Job: a cross rod that sets the height of a reformer's footbar. It lies in matching notches of two fixed racks and takes the push of two struts.

From the machine's middle plane, on each side:
- rack, 7.9 mm thick, centred at 281 mm;
- a 4.76 mm end tab, welded to the rod's end, with its outer face at 298.2 mm against the strut;
- strut, 12.7 mm thick. An M8 x 20 cap screw goes through it and the tab into the rod; strut and tab take up 9 mm of its length.

Notches, and the latch lugs welded to the rod beside the racks, are cut to your diameter. When the height is changed, the rod is lifted over the teeth and passes under the heads of the racks' bolts, which leave a gap 21.3 mm high. Each strut pushes with up to 1.83 kN, square to the rod. It slides on steel, is seen, and gets touched. 1,500 a year.

Each strut pushes at its middle, 304.5 mm out, while the rack supports the rod at 281 mm. The overhang of 23.5 mm gives 1,830 x 23.5 = 43 Nm, and the rod carries that moment from rack to rack.

A 15.875 mm solid bar sees about 115 MPa at the rack, with the end thread taken off, since that thread reaches in past the rack's middle. S355 leaves a factor of three. The bar passes the 21.3 mm gap between teeth and bolt heads with 5.4 mm to spare.

The length follows from the tabs: 2 x (298.2 - 4.76) = 586.9 mm. Each end has an M8 thread 15 mm deep, of which the screw uses 11 mm, about 1.4 diameters.

There are no grooves or flats, so a sawn length of bar with two tapped ends is all the machining. Tabs and lugs are welded on, and the whole is chromed, with the threads masked, for sliding over the teeth and for looks.

The part in OpenSCAD (millimetres):

```openscad
// Selector rod.

$fn = 96;

T5 = 4.76;
CORE = [[4.2, 3], [5, 4.2], [6, 5], [8, 6.8], [10, 8.5], [12, 10.5], [16, 14.5]];
RUN_OUT = 4;  // a blind hole is drilled so much deeper than its thread
NYLON_T = 3;
LINK_T = 12.7;
END_PLAY = 0.1;
ARM_Y = 314;  // inner face
STRUT_Y = ARM_Y - NYLON_T - END_PLAY - LINK_T;
ROD_D = 15.875;
ROD_THREAD = 15;
eps = 0.01;

// A tapped hole, down from z = 0.
module blind_thread(d, depth) {
    translate([0, 0, -depth])
        cylinder(d = d, h = depth + eps);
    translate([0, 0, -depth - RUN_OUT])
        cylinder(d = lookup(d, CORE), h = depth + RUN_OUT);
}

difference() {
    cylinder(d = ROD_D, h = 2 * (STRUT_Y - T5), center = true);
    for (end = [1, 0])
        mirror([0, 0, end])
            translate([0, 0, STRUT_Y - T5])
                blind_thread(8, ROD_THREAD);
}
```
